Each jaw of an air gripper swings on a pin of its own, up to 150 times a minute.
- The jaw is hardened steel, 9.92 mm wide, with a 4.00 mm bore that runs greased on the pin.
- Aluminium cheeks on both sides carry the pin in 4 mm through holes. Measured from the jaw's middle, they reach from 5 to 13.5 mm each way.
- Nothing may stand proud of the cheeks, since brackets bolt flat against them.
- An M3 set screw, 10 mm from the middle, bears on the pin's side.
- Load from the jaw: up to 165 N.
- The pin must come out again for service.
- 40,000 a year.

A plain pin is enough, because the set screw already holds it, and without a head it can be ground centreless and pushed out from either side. I crop it from 100Cr6 wire, square the ends in one blow, harden it, grind it and blacken it.

Ground to 3.97 mm, it leaves 0.03 mm in the jaw's bore for grease. With the jaw's 165 N spread over the 10 mm between the cheeks, bending is 165 x 10 / 8 = 206 N mm, or about 34 MPa, which hardened steel carries easily. The length is 26.8 mm, which leaves each end 0.1 mm below its face. A 0.3 mm chamfer at both ends leads it through cheek, jaw and cheek.

The model, in CadQuery:

```python
"""Pivot pin, standing on z = 0 along z; the jaw's middle is at z = 13.4."""

import cadquery as cq

EDGE = 0.3  # chamfer at both ends
BODY_T = 27
PIN_D = 4
PIN_PLAY, PIVOT_PIN_L = 0.03, BODY_T - 0.2  # the jaw's hardened, ground bore runs greased on the hardened pin

d = PIN_D - PIN_PLAY
length = PIVOT_PIN_L

result = (
    cq.Workplane("XY")
    .circle(d / 2)
    .extrude(length)
    .faces("<Z or >Z")
    .edges()
    .chamfer(EDGE)
)
```
